On top of a lift ram, a chain sheave sits between two upright plates. Design one plate to serve on either side; 400 a year.

Heights are from the ram's end face.

- Between the plates lies a steel base, 78 mm wide, 80 mm deep and 15 mm high, standing on the ram.
- The sheave's pin is 39.96 mm in diameter, its axis at 110 mm. The sheave measures 156 mm over its flanges.
- The pin is kept by a flat keeper with an M6 screw, 32 mm below the pin's axis.
- If the chain goes slack it must not climb off the sheave. An M10 bolt across both plates is to pass 3 mm above the flanges.
- The chain presses down on the sheave with up to 40 kN. The sheave is off centre, so one plate takes 28 kN.

The plate is a short strut: the pin pushes down and the ram holds up through the base. I cut it by laser from 10 mm S355 and weld its lower end to the base's side, so it is 80 mm wide like the base.

The pin's hole is 40.3 mm at 110 mm height, a hand fit. Pin pressure is 28,000 / (40 x 10) = 70 MPa. Below it, the M6 thread leaves 74 x 10 mm, loaded to 38 MPa.

The keeper bolt's height follows from the sheave: 110 + 78 + 3 + 5 = 196 mm. Its hole is 11 mm. Only this bolt needs holding up there, so above about 125 mm the plate tapers to a rounded tip, 216 mm high.

The M6 thread goes right through at 78 mm. Both plates can then be the same part, and the keeper can go on whichever side is open.

The part in FreeCAD (millimetres):

```python
"""Yoke plate."""

import FreeCAD as App
import Part
from FreeCAD import Vector

FAR = Vector(0, 1, 0)
CLEAR = {3: 3.4, 4: 4.5, 5: 5.5, 6: 6.6, 8: 9, 10: 11, 12: 13.5, 16: 17.5}
SHEAVE_FLAG = 32
SHEAVE_D = 156
SHEAVE_PIN = 40
YOKE_T = 10
YOKE_RISE = 110
YOKE_W = 80
KEEPER_RISE = YOKE_RISE + SHEAVE_D / 2 + 8  # a bolt across the yoke, 3 over the flanges, keeps a slack chain on its sheave


def edges_at(shape, x, z):
    """The edges through the plate at (-x, z) and (x, z)."""
    return [e for e in shape.Edges
            if abs(abs(e.CenterOfMass.x) - x) < 1e-3 and abs(e.CenterOfMass.z - z) < 1e-3]


def bore(d, z):
    """A round hole through the plate, on its centre line."""
    return Part.makeCylinder(d / 2, YOKE_T + 2, Vector(0, -YOKE_T / 2 - 1, z), FAR)


half, top = YOKE_W / 2, KEEPER_RISE + 20
corners = [(-half, 0), (half, 0), (half, YOKE_RISE + 20), (18, top), (-18, top), (-half, YOKE_RISE + 20)]
points = [Vector(u, -YOKE_T / 2, v) for u, v in corners]
plate = Part.Face(Part.makePolygon(points + points[:1])).extrude(FAR * YOKE_T)
plate = plate.makeFillet(60, edges_at(plate, half, YOKE_RISE + 20))
plate = plate.makeFillet(18, edges_at(plate, 18, top))

plate = plate.cut(bore(CLEAR[10], KEEPER_RISE))
plate = plate.cut(bore(SHEAVE_PIN + 0.3, YOKE_RISE))
plate = plate.cut(bore(6, YOKE_RISE - SHEAVE_FLAG))  # M6, tapped right through

result = plate
Part.show(result)
```
